Inside a robot's two-stage arm, a toothed belt loops round a pulley at each end of the first stage. This part holds one pulley and must let the belt be tensioned.

Datum: the centre of the stage's end face, 60 × 120 mm.

- Threads in the end face: four M6, 46 mm in depth by 68 mm across.
- Pulley axis runs along the 120 mm width, 14 mm from the datum toward the second stage.
- Pulley: 83 mm over its flanges, 32.6 mm long with spacers, on a 15 mm axle. The 20 mm belt's runs lie 38 mm to either side of the axis.
- Belt pull: up to 3 kN, always toward the stage.
- Belt adjustment: at least 5 mm.
- Room: 40 mm from the datum toward the second stage, 50 mm to either side.
- It moves with the arm; keep it light.
- 240 a year.

A fork on a broad foot puts the pull straight into the stage. I mill it from one bar of 6061: at 240 a year a casting would still need the same faces milled.

The foot is 66 × 92 × 12 mm, wide enough for the four M6 screws outside the fork. The fork is 55 mm wide with a 33 mm gap, which gives the pulley 0.4 mm of side play and leaves cheeks of 11 mm. The axle sits 56 mm above the stage, so the pulley's flanges clear the foot by 2.5 mm.

One belt run passes outside the foot. The other would hit it, so an open notch, 33 mm across, lets the 20 mm belt through.

For tension, the axle lies in slots 15.1 mm wide and 21.1 long. They give 6 mm of travel, of which the pulley's flanges leave 5.5 before they touch the foot. A 5.5 mm hole down the middle of each cheek takes a screw that draws the axle outward. Pulling both ends separately also sets the pulley square. Black anodising finishes it.

The model, in CadQuery:

```python
"""Pulley block.

The origin is on the stage's end face, under the axle: 14 mm from the datum toward the second stage.
x points away from the second stage, y along the axle, z out of the stage.
"""

import cadquery as cq

CLEAR = {3: 3.4, 4: 4.5, 5: 5.5, 6: 6.6, 8: 9, 10: 11}
AXLE_D = 15
PORT_X = 23
PORT1_Y = 34
RETURN_X, RETURN_Z, FORK_X, FORK_H, FORK_BASE, FORK_BASE_W, FORK_GAP, FORK_W = -14, 56, (-22, 44), 92, 12, 92, 33, 55
BELT_SLOT = (33, 18)
BELT_SLOT_X = 40
AXLE_SLOT, DRAW_Y = (AXLE_D + 6.1, AXLE_D + 0.1), (FORK_W + FORK_GAP) / 4  # two screws draw each axle along its slots and tension the doubling belt


def make_pulley_block():
    x0, x1 = FORK_X
    length = x1 - x0
    centered = (False, True, False)

    gap = cq.Workplane("XY", origin=(x0, 0, FORK_BASE)).box(length, FORK_GAP, FORK_H - FORK_BASE, centered=centered)
    base = cq.Workplane("XY", origin=(x0, 0, 0)).box(length, FORK_BASE_W, FORK_BASE, centered=centered)
    fork = (
        cq.Workplane("XY", origin=(x0, 0, 0))
        .box(length, FORK_W, FORK_H, centered=centered)
        .edges("|Y and >Z and >X")
        .fillet(10)
        .edges("|Y and >Z and <X")
        .fillet(14)
        .cut(gap)
        .union(base)
    )

    belt_slot = cq.Workplane("XY").center(BELT_SLOT_X, 0).slot2D(*BELT_SLOT, 90).extrude(FORK_BASE)
    axle_slots = cq.Workplane("XZ").center(0, RETURN_Z).slot2D(*AXLE_SLOT, 90).extrude(FORK_W / 2, both=True)
    fork_screws = (
        cq.Workplane("XY")
        .center(-RETURN_X, 0)
        .rarray(2 * PORT_X, 2 * PORT1_Y, 2, 2)
        .circle(CLEAR[6] / 2)
        .extrude(FORK_BASE)
    )
    draw_screws = (
        cq.Workplane("XY", origin=(0, 0, RETURN_Z))
        .pushPoints([(0, -DRAW_Y), (0, DRAW_Y)])
        .circle(CLEAR[5] / 2)
        .extrude(FORK_H - RETURN_Z)
    )
    return fork.cut(belt_slot).cut(fork_screws).cut(axle_slots).cut(draw_screws)


result = make_pulley_block()
```
